A toothed belt drives the elbow of a robot arm. We need the piece that fixes its motor to the arm casting and lets a fitter set the belt tension. Datum: the motor shaft, x forward, z up the arm.

The motor has a 60 mm square frame, a 50 mm pilot, and a 7 mm flange with four M5 clearance holes on a 70 mm circle at 45°. Its screws come from behind. Its face lies level with the casting's milled seat, which is a 101 mm circle round the shaft with M5 threads at x ±40, z ±12. The motor body hangs through an opening in that seat.

The driven pulley's axis is at x 39, z 208.8. Tension needs 2 mm of movement either way along that line. Allow 250 N of belt pull. The space is closed and dry, with 20 mm free above the seat. Yearly need: 300.

Sliding the whole motor saves a separate tensioner, so a flat plate with slots is enough. I cut it by laser from 5 mm S235 and tap it in a jig.

The plate is a 96 mm disc. In the 101 mm seat it has 2.5 mm all round, more than the 2 mm of travel. Four slots, 5.5 mm wide with 4 mm between end centres, run parallel to the line between the pulleys, so the motor moves straight along the belt. At the tightest corner 2.5 mm of metal remains outside a slot.

The 50.2 mm bore centres the motor. Its screws find 5 mm of steel thread, one full diameter, so no nuts are needed.

Four M5 screws at 6 kN and 0.15 friction hold 3.6 kN, far above the 250 N pull. Zinc plating is enough in a closed space.

The model, in build123d:

```python
"""J3 motor plate; J3 is the elbow.

The origin is on the motor shaft, level with the seat. x is forward, y is the brief's z, up the arm, and z stands out of the seat, away from the motor.
"""

import math
from collections import namedtuple
from build123d import *

ARM_LENGTH = 550  # from the shoulder's axis to the elbow's
PITCH = {2.5: 0.45, 3: 0.5, 4: 0.7, 5: 0.8, 6: 1.0, 8: 1.25, 10: 1.5, 12: 1.75}  # ISO 261 coarse
CLEAR = {2.5: 2.9, 3: 3.4, 4: 4.5, 5: 5.5, 6: 6.6, 8: 9.0}  # ISO 273 medium
LEAD_IN = 0.5
DRILL_POINT = math.tan(math.radians(20))
Motor = namedtuple("Motor", "name frame pilot shaft shaft_length pcd screw flange stator brake encoder brake_d encoder_d grams hold plug socket")
MOTORS = {
    "1000 W": Motor("AC servo motor 220 V 1000 W 3.18 Nm 6.2 A, 80 frame", 80, 70, 19, 30, 90, 6, 8, 78, 28, 22, 70, 52, 3100, 4, "Power plug", (31.5, 28)),
    "750 W": Motor("AC servo motor 220 V 750 W 2.39 Nm 4.6 A, 80 frame", 80, 70, 19, 25, 90, 6, 8, 68, 28, 22, 70, 52, 2700, 3.2, "Power plug", (41.5, 10)),
    "600 W": Motor("AC servo motor 220 V 600 W 1.91 Nm 3.5 A, 60 frame", 60, 50, 14, 30, 70, 5, 7, 85, 28, 22, 56, 50, 1900, 2, "Power plug", (32, 28)),
    "150 W": Motor("AC servo motor 220 V 150 W 0.48 Nm 1.6 A, 40 frame", 40, 30, 8, 20, 46, 4, 4, 58, 28, 18, 38, 36, 700, 0.48, "Wrist power plug", (25, 10)),
    "100 W": Motor("AC servo motor 220 V 100 W 0.32 Nm 1.1 A, 40 frame, with flying leads", 40, 30, 8, 20, 46, 4, 4, 46, 28, 18, 38, 36, 600, 0.35, "Wrist power plug", None),
}
Belt = namedtuple("Belt", "pitch motor driven length width")
BELTS = {"J1": Belt(5, 32, 40, 340, 12), "J3": Belt(5, 24, 30, 560, 12), "J4": Belt(3, 26, 50, 219, 6), "J5": Belt(3, 32, 30, 369, 6)}


def belt_span(belt):
    """The distance between a belt's two shafts."""
    straight = belt.length - belt.pitch * (belt.motor + belt.driven) / 2
    return (straight + math.sqrt(straight**2 - 2 * (belt.pitch * (belt.driven - belt.motor) / math.pi) ** 2)) / 4


def ring(d, count, first=0, about=(0, 0)):
    return [(about[0] + d / 2 * math.cos(a), about[1] + d / 2 * math.sin(a)) for a in (math.radians(first + 360 * k / count) for k in range(count))]


def corners(u, v, about=(0, 0)):
    return [(about[0] + a * u, about[1] + b * v) for a, b in ((1, 1), (-1, 1), (-1, -1), (1, -1))]


PLANES = {"X": (Plane.YZ, 1), "Y": (Plane.XZ, -1), "Z": (Plane.XY, 1)}


def way(angle):
    return Vector(math.cos(angle), math.sin(angle))


def outward(side):
    return 1 if side[0] == "+" else -1


def pieces_of(outline):
    """The arcs and lines of an outline: centre, radius, first and last direction of the normal. A line has its two ends and no radius."""
    links = []
    for a, b in zip(outline, [*outline[1:], outline[0]]):
        p, q, bow = Vector(*a[:2]), Vector(*b[:2]), a[3] if len(a) > 3 else 0
        gap, heading = (q - p).length, math.atan2((q - p).Y, (q - p).X)
        if bow:
            ra, rb = abs(bow - a[2]), abs(bow - b[2])
            centre = p + way(heading + math.copysign(math.acos((ra * ra + gap * gap - rb * rb) / (2 * ra * gap)), bow)) * ra
            links.append((centre, bow, *(math.atan2(n.Y, n.X) for n in ((p - centre) / (bow - a[2]), (q - centre) / (bow - b[2])))))
        else:
            normal = heading - math.acos((a[2] - b[2]) / gap)
            links.append(((p + way(normal) * a[2], q + way(normal) * b[2]), 0, normal, normal))
    parts = []
    for corner, before, after in zip(outline, [links[-1], *links], links):
        parts += [(Vector(*corner[:2]), corner[2], before[3], after[2]), after]
    return [(c, r, a, a + ((b - a) % math.tau if r > 0 else -((a - b) % math.tau) if r else 0)) for c, r, a, b in parts]


def inset(outline, by):
    return [(u, v, *(r - by for r in radii)) for u, v, *radii in outline]


def wire(outline, level=0):
    up = Vector(0, 0, level)
    return Wire([Edge.make_three_point_arc(*(c + way(t) * r + up for t in (a, (a + b) / 2, b))) if r else Edge.make_line(c[0] + up, c[1] + up) for c, r, a, b in pieces_of(outline)])


def rounded(points):
    """Edges in the XZ plane through (a, b) or (a, b, corner radius)."""
    spots = [Vector(p[0], 0, p[1]) for p in points]
    edges, last = [], spots[0]
    for k in range(1, len(spots)):
        if len(points[k]) > 2:
            u, v, r = (spots[k - 1] - spots[k]).normalized(), (spots[k + 1] - spots[k]).normalized(), points[k][2]
            half = math.acos(u.dot(v)) / 2
            a, b = spots[k] + u * (r / math.tan(half)), spots[k] + v * (r / math.tan(half))
            edges += [Edge.make_line(last, a), Edge.make_three_point_arc(a, spots[k] + (u + v).normalized() * (r / math.sin(half) - r), b)]
            last = b
        else:
            edges.append(Edge.make_line(last, spots[k]))
            last = spots[k]
    return edges


def slab(axis, outline, profile):
    """An outline carried along an axis; the profile of (inset, level, corner radius) shapes its edge."""
    plane, sign = PLANES[axis]
    edges, faces = rounded([(-p[0], sign * p[1], *p[2:]) for p in profile]), []
    for c, r, a, b in pieces_of(outline):
        place = Location(c + way(a) * r if r else c[0], (0, 0, math.degrees(a)))
        for edge in edges:
            faces.append(Face.revolve(edge.moved(place), abs(math.degrees(b - a)), Axis(c, (0, 0, r))) if r else Face.extrude(edge.moved(place), c[1] - c[0]))
    faces += [Face(wire(inset(outline, p[0]), sign * p[1])) for p in (profile[0], profile[-1])]
    return Solid(Shell(faces)).fix().moved(plane.location)


def prism(axis, outline, a, b):
    return slab(axis, outline, [(0, a), (0, b)])


def spun(axis, profile, at=(0, 0)):
    """A body of revolution from a closed profile of (radius, level, corner radius)."""
    plane, sign = PLANES[axis]
    points = [(p[0], sign * p[1], *p[2:]) for p in profile]
    return Solid.revolve(Face(Wire(rounded([*points, points[0][:2]]))), 360, Axis.Z).moved(plane.location * Pos(*at) * Rot(0, 0, 97))


def rod(axis, d, a, b, at=(0, 0), taper=0):
    return spun(axis, [(0, a), (d / 2, a), (d / 2 - taper, b), (0, b)], at)


def plate(outline, thickness, openings=(), bores=(), slots=()):
    """Extrudes a flat blank into the part being built: openings are outlines, bores (d, places), slots (d, travel, angle, places)."""
    with BuildSketch() as blank:
        add(Face(wire(outline))) if isinstance(outline, list) else Circle(outline / 2)
        for opening in openings:
            add(Face(wire(opening)), mode=Mode.SUBTRACT)
        for d, places in bores:
            with Locations(*places):
                Circle(d / 2, mode=Mode.SUBTRACT)
        for d, travel, angle, places in slots:
            with Locations(*places):
                SlotCenterToCenter(travel, d, rotation=angle, mode=Mode.SUBTRACT)
    extrude(blank.sketch, thickness, dir=(0, 0, 1))


Cut = namedtuple("Cut", "kind note side top floor d at extra", defaults=(0, ((0, 0),), 0))


def tapped(note, side, top, depth, m, at, through=False):
    """Threaded to depth, or right through a wall of that depth; the core hole goes two pitches further."""
    return Cut("tap", note, side, top, top - outward(side) * (depth + through * 2.2 * PITCH[m]), m, at)


def cutter(cut):
    """The room that a feature takes out of the piece."""
    axis, out, r = cut.side[1], outward(cut.side), cut.d / 2
    top, floor = cut.top + out * 0.01, cut.floor
    if cut.kind == "face":
        return [rod(axis, 2000, top, floor)]
    if cut.kind == "pocket":
        return [prism(axis, cut.at, top, floor)]
    if cut.kind == "groove" and len(cut.at[0]) == 2:
        return [prism(axis, [(*p, r) for p in cut.at], top, floor)]
    if cut.kind == "groove":
        room = prism(axis, inset(cut.at, -r), top, floor)
        return [room if cut.extra else room - prism(axis, inset(cut.at, r), top + out, floor - out)]
    if cut.kind == "bore":
        profile = [(cut.extra / 2, top), (r, top), (r, floor), (cut.extra / 2, floor)]
    elif cut.kind == "seat":
        profile = [(0, top), (r + LEAD_IN + 0.01, top), (r, cut.top - out * LEAD_IN), (r, floor), (0, floor)]
    elif cut.kind == "drill":
        profile = [(0, top), (r, top), (r, floor), (0, floor - out * r * DRILL_POINT)]
    else:
        core, further = (r - PITCH[cut.d] / 2, 2 * PITCH[cut.d]) if cut.kind == "tap" else (r - 0.1, 1)
        profile = [(0, top), (r, top), (r, floor), (core, floor), (core, floor - out * further), (0, floor - out * (further + core * DRILL_POINT))]
    return [spun(axis, profile, at) for at in cut.at]


def machine(cuts):
    """Takes the features out of the part being built."""
    for cut in cuts:
        add(cutter(cut), mode=Mode.SUBTRACT, clean=False)


J3_MOTOR_AT = (-39, ARM_LENGTH - math.sqrt(belt_span(BELTS["J3"]) ** 2 - 39**2))
J3_PLATE_D, J3_PLATE_T, J3_PLATE_SCREWS = 96, 5, (40, 12)


def motor_plate(outline, thickness, motor, at, m, travel, angle, screws):
    """The blank and the tapped holes of a plate that slides in its slots to tension a belt."""
    blank = dict(outline=outline, thickness=thickness, bores=[(motor.pilot + 0.2, [at])], slots=[(CLEAR[m], travel, angle, screws)])
    return blank, [tapped("motor screws", "+Z", thickness, thickness, motor.screw, ring(motor.pcd, 4, 45, at), True)]


J3_BELT_ANGLE = math.degrees(math.atan2(J3_MOTOR_AT[1] - ARM_LENGTH, J3_MOTOR_AT[0]))
J3_PLATE_BLANK, J3_PLATE_CUTS = motor_plate(J3_PLATE_D, J3_PLATE_T, MOTORS["600 W"], (0, 0), 5, 4, J3_BELT_ANGLE, corners(*J3_PLATE_SCREWS))
blank = J3_PLATE_BLANK
cuts = J3_PLATE_CUTS

with BuildPart() as piece:
    plate(**blank)
    machine(cuts)

result = piece.part
```
